A battery charger that gives off 45 W sits in a closed bay behind a steel bulkhead. Cool air reaches the bay only through a patch of slots (six of 8.5 mm) in that bulkhead, 63.5 mm wide and from 110.5 to 125.5 mm above the case's underside. I need a part that leads this air to a fan and holds the fan so that it blows down on the charger's heat sink.

The fan is 50 x 50 x 15 mm, weighs 25 g and has its four holes on a 40 mm square. The heat sink's top is at 77.6 mm; it lies 4.8 to 24.8 mm behind the bulkhead, its middle 5 mm to the right of the slots' middle. The case's removable cover has its underside at 130.8 mm and goes on last. Behind the bulkhead there are 92 mm to the rear panel.

The flow is 2 litres a second and the bay may reach 55 °C. Yearly need: 2,000.

The air must not mix with the warm bay before it reaches the fan, so the bracket is itself the duct: a box open towards the bulkhead, with the cover as its top. It is 70 mm wide, which leaves 2 mm inside on either side of the slots, and 56 mm long.

Its floor is at 97 mm. The fan hangs below it and ends at 82 mm, 4.4 mm above the heat sink. A 45 mm opening passes the air at 0.002/0.00159 = 1.3 m/s, and still leaves 3.5 mm of steel to the screw holes. The screws go in from above while the cover is off.

The walls end 0.5 mm under the cover, so it closes without touching them. That gap is 182 x 0.5 = 91 mm², against 6 x 8.5 x 15 = 765 in the slots.

The corners would leak too. A rear wall no wider than its bend, 64 mm between side walls 67.6 mm apart, would leave two slits of 1.8 x 27.3 mm, and each corner of the floor has a relief hole of about 3 x 6 mm: 98 + 72 = 170 mm² more. With 261 mm² of leaks beside the 765 in the slots, at least 261/1,026 = 25% of the fan's air would come from the warm bay: the fan raises the pressure there, so the leaks are driven harder than the slots. So the rear wall widens to 67 mm above the reliefs. After coating, silicone sealant closes the reliefs and the 0.3 mm left at each side of that wall. For the gap under the cover I ask the cover's designer for a strip of soft foam, 10 mm wide and 2 mm thick, stuck under the cover over the three walls and ending at the bulkhead. Without it, at least 91/856 = 10.6% of the air would still come from the warm bay.

A 14 mm flange, turned down ahead of the fan, is spot welded to the bulkhead. The part is punched and folded from 1.2 mm DC01 and coated with the case.

The model, in build123d:

```python
"""Fan bracket. A duct from the bulkhead's vents to the fan under its floor; the cover is its top.

The origin is the middle of the floor's underside, 97 mm above the case's underside; the bulkhead is at y = -28.
"""

from build123d import *

H = 132
T, R = 1.2, 1.2  # sheet thickness and inside bend radius
RELIEF, LAP = 3, 14  # corner relief and spot-welded lap
FAN = 50
FAN_SCREWS = [(x, y) for x in (-20, 20) for y in (-20, 20)]
DUCT_Z = 97
DUCT_W = 70
DUCT_L = 56
DUCT_H = H - T - 0.5 - DUCT_Z
DOWN = (Align.CENTER, Align.CENTER, Align.MAX)
CUT = Mode.SUBTRACT


def seats(points, z=0, on=Location()):
    return [on * Pos(x, y, z) for x, y in points]


def folded(axis, start, end, *path):
    """A strip from start to end along axis, folded to path; the metal lies to the left of the path."""
    plane = {"x": Plane.YZ.offset(start), "y": Plane.XZ.offset(-end), "z": Plane.XY.offset(start)}[axis]
    with BuildPart() as strip:
        with BuildSketch(plane):
            with BuildLine():
                Polyline(path)
                offset(amount=T, side=Side.LEFT, kind=Kind.INTERSECTION)
            make_face()
        extrude(amount=end - start, dir=plane.z_dir)
        for a, b, c in zip(*[map(Vector, path[i:]) for i in range(3)]):
            for radius, corner in zip((R + T, R) if (b - a).cross(c - b).Z > 0 else (R, R + T),
                                      strip.edges().filter_by(Axis(plane.location)).sort_by_distance(plane.from_local_coords(b))):
                fillet(strip.edges().sort_by_distance(corner.center())[0], radius)
    return strip.part


def pierce(places, d, depth=T):
    with Locations(*places):
        Cylinder(d / 2, depth, align=DOWN, mode=CUT)


x, y = DUCT_W / 2, DUCT_L / 2
with BuildPart() as p:
    add(folded("x", RELIEF - x, x - RELIEF, (T - y, -LAP), (T - y, 0), (y, 0), (y, DUCT_H)))
    add(folded("y", RELIEF - y, y - RELIEF, (-x, DUCT_H), (-x, 0), (x, 0), (x, DUCT_H)))
    with Locations((0, 0, DUCT_H)), GridLocations(DUCT_W - T, 0, 2, 1):  # lengthen the side walls above the corner reliefs
        Box(T, DUCT_L, DUCT_H - 2 * RELIEF, align=DOWN)
    with Locations((0, y, DUCT_H)):  # widen the rear wall there too; sealant closes the reliefs and the 0.3 left at each side
        Box(DUCT_W - 2 * (T + 0.3), T, DUCT_H - 2 * RELIEF, align=(Align.CENTER, Align.MAX, Align.MAX))
    pierce([(0, 0, T)], FAN - 5)
    pierce(seats(FAN_SCREWS, T), 4.5)

result = p.part
```
